- Rocking lever in a hand plane: turns the fore-and-aft travel of a wheel into travel of the blade along its 45° bed.
- Datum: a fixed 3 mm pin, crosswise, in a slot 7 mm wide.
- Wheel: axis 21.3 mm below the pin. Its groove is 6 mm wide, 10 mm across at the bottom, centred 1.3 mm ahead of the pin; it travels 5 mm forward and 3.2 mm back. The 31.8 mm rim begins 0.5 mm behind the groove. A flange 14 mm across and 2 mm thick walls the groove in front.
- Blade side: a window 13 mm wide and 4.8 mm long in a 2 mm plate, whose underside is 10.5 mm above the pin, square to the bed. The window's centre is 3.3 mm down the slope from the pin. It is reached through an 11.5 mm slot.
- 170 N at the window.
- Little play, no binding at any angle; 20,000 a year.

Thin arms, round working ends and a bend in the middle suit an investment casting in steel, with only the pin hole drilled, to 3.1 mm.

The tooth is round, 4.6 mm across, so it fits its window with the same 0.2 mm of play at every angle. At mid setting it stops 0.3 mm below the plate's top. The fork ends are round too, 5.8 mm thick in the 6 mm groove. The fork straddles the groove's bottom with a 10.6 mm gap.

170 N on an 11.3 mm arm needs 90 N on the 21.3 mm arm. At the tooth's neck, 170 N x 5.6 mm on 6.4 x 3.6 mm is about 70 MPa, modest for steel. The stem below the hub sees the same: 90 N x 16 mm on 6.4 x 4.4 mm.

With the wheel fully forward, its rim passes under the pivot. The hub is therefore only 8 mm across, which leaves 1.4 mm above the rim, and the back of the stem is cut away to clear it. The arms are about 2.7 mm thick.

The part in CadQuery (millimetres):

```python
"""Yoke, in its place in the plane at mid setting.
x runs across, y forward and z up; the blade's bed meets the sole at the origin, and the pin is at y = -75.3, z = 63.3.
On the bed, u runs up the slope and w stands square to it."""

from math import cos, radians, sin, tan
import cadquery as cq

BED_ANGLE = 45
BED = cq.Plane(origin=(0, 0, 0), xDir=(-1, 0, 0), normal=(0, sin(radians(BED_ANGLE)), cos(radians(BED_ANGLE))))


def bed(u, w=0):
    """y and z of a place on the bed."""
    return BED.toWorldCoords((0, u, w)).toTuple()[1:]


BLOCK_W = 21
PIVOT_U = 98
PIVOT_W = -8.5
PIN_RUN = 3.1
STUD_Z = 42
WHEEL_BACK = -86
GROOVE_D = 10
GROOVE_AT = 9
GROOVE_W = 6
FORK_Y = WHEEL_BACK + GROOVE_AT + GROOVE_W / 2
FEED_PLAY = 0.2  # of the fork in its groove, and of the tooth in its window
YOKE_T, YOKE_HUB, FORK_GAP, FORK_W, FORK_BALL = 6.4, 8, GROOVE_D + 0.6, 19.6, GROOVE_W - FEED_PLAY
TOOTH_W, TOOTH_TOP = 2.8, 3.7
YOKE_FRONT = [(10.6, 3.5), (6.5, 1, 3), (6.3, -6.5, 6), (4.5, -11), (2.4, -15.5, 8), (2.4, -21)]  # from the pin, tooth first; swung back, the arms pass the wheel's flange
YOKE_BACK = [(-0.8, -21), (-0.2, -16), (0.6, -11), (2.1, -4.6, 1), (0, -4), (0, 4), (4.5, 4, 3), (9, 7)]
BLADE_T = 2
EDGE_U = -BLADE_T / tan(radians(BED_ANGLE))
WINDOW_AT = 96.7
WINDOW = (13, 4.8, 0.8)
YOKE_PIN = cq.Plane(origin=(BLOCK_W / 2 + 0.5, *bed(PIVOT_U, PIVOT_W)), xDir=(0, 1, 0), normal=(1, 0, 0))


def rounded(corners):
    """A face through corners, rounded where they have a radius."""
    points = [c[:2] for c in corners]
    sketch = cq.Sketch().polygon([*points, points[0]])
    for x, y, radius in (c for c in corners if len(c) == 3):
        sketch = sketch.vertices(cq.selectors.NearestToPointSelector((x, y, 0))).fillet(radius).reset()
    return sketch


def yoke_casting():
    # The arms, with the back half of the hub
    arms = (
        cq.Workplane("YZ", origin=(-FORK_W / 2, *bed(PIVOT_U, PIVOT_W)))
        .placeSketch(rounded([*YOKE_FRONT, *YOKE_BACK]))
        .extrude(FORK_W)
        .moveTo(0, YOKE_HUB / 2)
        .threePointArc((-YOKE_HUB / 2, 0), (0, -YOKE_HUB / 2))
        .close()
        .extrude(FORK_W)
    )
    # The tooth is round, so that it fills its window at every angle
    ends = (
        cq.Workplane("YZ", origin=(-FORK_W / 2, 0, 0))
        .moveTo(FORK_Y, STUD_Z)
        .circle(FORK_BALL / 2)
        .moveTo(*bed(EDGE_U + WINDOW_AT, TOOTH_W))
        .circle((WINDOW[1] - FEED_PLAY) / 2)
        .extrude(FORK_W)
    )
    above = (
        cq.Workplane(BED)
        .workplane(offset=TOOTH_TOP)
        .moveTo(0, EDGE_U + WINDOW_AT)
        .rect(2 * FORK_W, 10)
        .extrude(10)
    )
    side = arms.union(ends).cut(above).faces(">(0,1,1)").edges("|X").fillet(0.6)
    # Seen from behind: a stem on a horseshoe
    behind = (
        cq.Workplane("XZ", origin=(0, 0, STUD_Z - 2))
        .slot2D(10 + FORK_W - 0.02, FORK_W - 0.02, 90)
        .extrude(100)
        .moveTo(0, 10)
        .rect(YOKE_T, 40, centered=(True, False))
        .extrude(100)
        .moveTo(0, 0)
        .slot2D(10 + FORK_GAP, FORK_GAP, 90)
        .cutBlind(100)
    )
    return side.intersect(behind)


pin_hole = cq.Workplane(YOKE_PIN).circle(PIN_RUN / 2).extrude(-BLOCK_W)

result = yoke_casting().cut(pin_hole)
```
